While the relief slide of our grinder's workhead is turned to a new angle, the head above it must stay parallel. This part links the head to the fixed base, up through the middle of the slide.

Heights in mm from the floor of a groove in the base. The groove is 12 wide and 2.5 deep, with a 6.6 hole from below through its 2.5 thick floor. At height 91 lies an Oldham disc, 25 across. Its lower tongue is 7.93 wide and 3.5 deep, and must slide parallel to the groove. Between them the part passes a 26 hole in the slide's base, up to 64, and a 32 hole in the slide, which moves up to 3 either way.

If the head's clamp slips, 50 N on work 200 out gives 10 N m. It works in dry dust. Sixty a year.

The post has to resist twist inside a 26 mm hole, so it nearly fills it: 25 mm in diameter. That also leaves 3.5 mm all round in the slide's 32 mm hole, against 3 mm of movement.

At 10 N m it twists 10,000 x 84 / (80,000 x 38,350) = 0.0003 rad, or 0.02°. The disc's own play, 0.07 mm over 25, is 0.16°, so a stiffer post would gain nothing.

- **Foot:** a tongue 11.97 mm wide and 3 high across the full diameter. The groove is only 2.5 deep, so the post stands on the tongue and its shoulders stay clear.
- **Top:** a slot 8 mm wide and 4 deep, parallel to the tongue. The disc's 3.5 mm tongue doesn't reach its floor.
- **Fixing:** one M6 screw from below, in a hole tapped on the axis.

It is turned from C45 bar, and tongue and slot are milled.

The part in OpenSCAD (millimetres):

```openscad
// Torque post. It stands on the fixture base, and rises free through the relief slide to the Oldham disc.
// The floor of the base's groove lies at z = 13, so heights here are 13 more than those measured from it.

$fn = 96;

eps = 0.01;

SUBPLATE_T = 15;
PILOT_H = 4.5;
OLDHAM_D = 25;
OLDHAM_ZS = [104, 108.8];
OLDHAM_SLOT = [8, 4];
TONGUE_PLAY = 0.03;
TORQUE_POST_ZS = [13, 16];
TORQUE_TONGUE_W = 12;

TORQUE_SCREW_D = 6;
TORQUE_SCREW_LENGTH = 16;
TORQUE_SCREW_Z = SUBPLATE_T - PILOT_H;  // under the head

POST_CHAMFER = 0.5;

function both(half, middle = 0) = [middle - half, middle + half];

// A box between the given limits.
module block(xs, ys, zs) {
    translate([min(xs), min(ys), min(zs)])
        cube([abs(xs[1] - xs[0]), abs(ys[1] - ys[0]), abs(zs[1] - zs[0])]);
}

// A shaft between the given heights, with both rims chamfered.
module shaft(d, zs, c) {
    rotate_extrude()
        polygon([
            [0, zs[0]],
            [d / 2 - c, zs[0]],
            [d / 2, zs[0] + c],
            [d / 2, zs[1] - c],
            [d / 2 - c, zs[1]],
            [0, zs[1]]
        ]);
}

// The two steps that leave a tongue along x.
module beside_tongue(width, zs) {
    for (side = [-1, 1])
        block(both(OLDHAM_D), [side * width / 2, side * OLDHAM_D], zs);
}

// A tapped hole, drilled beyond the tip of its screw.
module tap(d, length, beyond = 3) {
    cylinder(d = d, h = length + beyond);
}

difference() {
    shaft(OLDHAM_D, [TORQUE_POST_ZS[0], OLDHAM_ZS[0]], POST_CHAMFER);

    beside_tongue(TORQUE_TONGUE_W - TONGUE_PLAY, [TORQUE_POST_ZS[0] - eps, TORQUE_POST_ZS[1]]);

    // fork
    block(both(OLDHAM_D), both(OLDHAM_SLOT[0] / 2), [OLDHAM_ZS[0] - OLDHAM_SLOT[1], OLDHAM_ZS[0] + eps]);

    translate([0, 0, TORQUE_SCREW_Z])
        tap(TORQUE_SCREW_D, TORQUE_SCREW_LENGTH);
}
```
